Design the guard under the rear half of a sliding conveyor belt's return strand; it also carries a sensor. The belt's beam is 40 mm wide, with M5 slot nuts in both sides 20 mm below its axis. The strand is 32 mm wide and, drawn straight, reaches 53 mm below the axis; it weighs 3.1 N/m and hangs at 700 N between pulleys 3,295 mm apart, whose midpoint is at 32 mm; carriages pass under it at 65 mm. Along the beam, measured from the middle support's centre, that support ends at 24 mm and the beam at 1,575 mm. The outer side is obstructed by a bracket at 1,165 to 1,185 mm, a support at 1,351 to 1,399 mm that comes up from the carriage, and a tail plate from 1,496 mm whose lower edge is 42.5 mm below the axis. The sensor hangs underneath at 1,515 mm, on two M3 screws 25.4 mm apart. Ten a year.

Between the strand at 53 mm and the carriages at 65 mm there are 12 mm for a floor. A 1.5 mm DC01 sheet with its top at 61 mm leaves 8 mm to the straight belt and 2.5 mm to the carriages. By the guard's front end the belt sags 3.1 x 3.295² / (8 x 700) = 0.006 m, which leaves 2 mm; if the strand's tension falls below about 530 N, it rubs on the floor. The blank is laser cut and bent.

The inner side is free, so its wall runs the full 1,533 mm, 57 mm high, with four screws. The outer wall stops at 1,160 mm, 5 mm short of the bracket, and has three screws. It is 10 mm lower than the inner one, to pass the punch. Beyond the support, a lip only 16 mm high continues from 1,405 to 1,540 mm and passes 2.5 mm under the tail plate.

Two 4.2 mm holes in the floor take M3 clinch nuts for the sensor, as the sheet is too thin to tap. The inner wall has three further 6.6 mm holes.

The part in build123d (millimetres):

```python
"""Right rear return guard.

Y runs along the beam, with the middle support's centre at Y = 1375; +X is the outer side.
Z = 0 is the floor's top, 61 below the beam's axis.
"""

from build123d import *

RIGHT = (1, 0, 0)
LEFT = (-1, 0, 0)
BACK = (0, 1, 0)
UP = (0, 0, 1)
DOWN = (0, 0, -1)
STANDING = (Align.CENTER, Align.CENTER, Align.MIN)
CUT = Mode.SUBTRACT
CLEAR = {3: 3.4, 4: 4.5, 5: 5.5, 6: 6.6, 8: 9, 10: 11}
CLINCH_D = 4.2  # hole for an M3 clinch nut
TUBE = 50
FRAME_L = 2800
SPAN = FRAME_L - TUBE
THIN = 1.5
GRID = 40
SLOT = GRID / 2
SHAFT_Z = 872
RETURN_FLOOR, RETURN_TOP = 811, 868
RETURN_LOW = 858  # the wall that is bent first has to pass the punch
REAR_RETURN = ((1407, 2940), (1407, 2535), (1440, 1852, 2333, 2815), (1440, 1990, 2500), (1473, 2178, 2879))
MONITOR_Y = 2890
SENSOR_HOLES = (-12.7, 12.7)


def at(origin, z=UP, x=None, side=1):
    """A place with its Z and X directions; side -1 gives its twin on the left."""
    flip = lambda v: Vector(side * Vector(v).X, Vector(v).Y, Vector(v).Z)
    x = x or (BACK if abs(Vector(z).X) > 0.7 else RIGHT)
    across = Vector(x) - Vector(z) * Vector(x).dot(Vector(z))
    return Plane(flip(origin), flip(across), flip(z)).location


def block(x0, x1, y0, y1, z0, z1, mode=Mode.ADD):
    with Locations(((x0 + x1) / 2, (y0 + y1) / 2, (z0 + z1) / 2)):
        Box(abs(x1 - x0), abs(y1 - y0), abs(z1 - z0), mode=mode)


def boss(d, spots, length, way=UP, mode=Mode.ADD):
    with Locations(*[at(spot, way) for spot in spots]):
        Cylinder(d / 2, length, align=STANDING, mode=mode)


def drill(d, spots, depth, way=DOWN):
    boss(d, spots, depth, way, CUT)


def flange(a, b, out, fold, t, leg):
    """Bends a leg at right angles off the sheet's edge a-b, toward fold; the inside radius is one thickness."""
    with BuildSketch(Plane(a, out, Vector(out).cross(Vector(fold))), mode=Mode.PRIVATE) as section:
        with BuildLine():
            CenterArc((0, t), t, -90, 90)
            Polyline((t, t), (t, t + leg), (2 * t, t + leg), (2 * t, t))
            CenterArc((0, t), 2 * t, -90, 90)
            Line((0, -t), (0, 0))
        make_face()
    edge = Vector(b) - Vector(a)
    extrude(section.sketch, edge.length, dir=edge.normalized())


def return_wall(k, ends, screws, top=RETURN_TOP):
    edge = k * (SLOT - THIN)
    flange((edge, ends[0], 0), (edge, ends[1], 0), (k, 0, 0), UP, THIN, top - RETURN_FLOOR - THIN)
    if screws:
        drill(CLEAR[6], [(k * SLOT, y, SHAFT_Z - SLOT - RETURN_FLOOR) for y in screws], THIN, (k, 0, 0))


def return_guard(ends, wall, inner, outer, spares):
    block(THIN - SLOT, SLOT - THIN, *ends, -THIN, 0)
    return_wall(-1, ends, inner)
    return_wall(1, wall, outer, RETURN_LOW)
    drill(CLEAR[6], [(-SLOT, y, SHAFT_Z - SLOT - RETURN_FLOOR) for y in spares], THIN, LEFT)


with BuildPart() as part:
    return_guard(*REAR_RETURN)
    return_wall(1, (SPAN + 30, SPAN + 165), (), 827)
    drill(CLINCH_D, [(0, MONITOR_Y + y, 0) for y in SENSOR_HOLES], THIN)

result = part.part
```
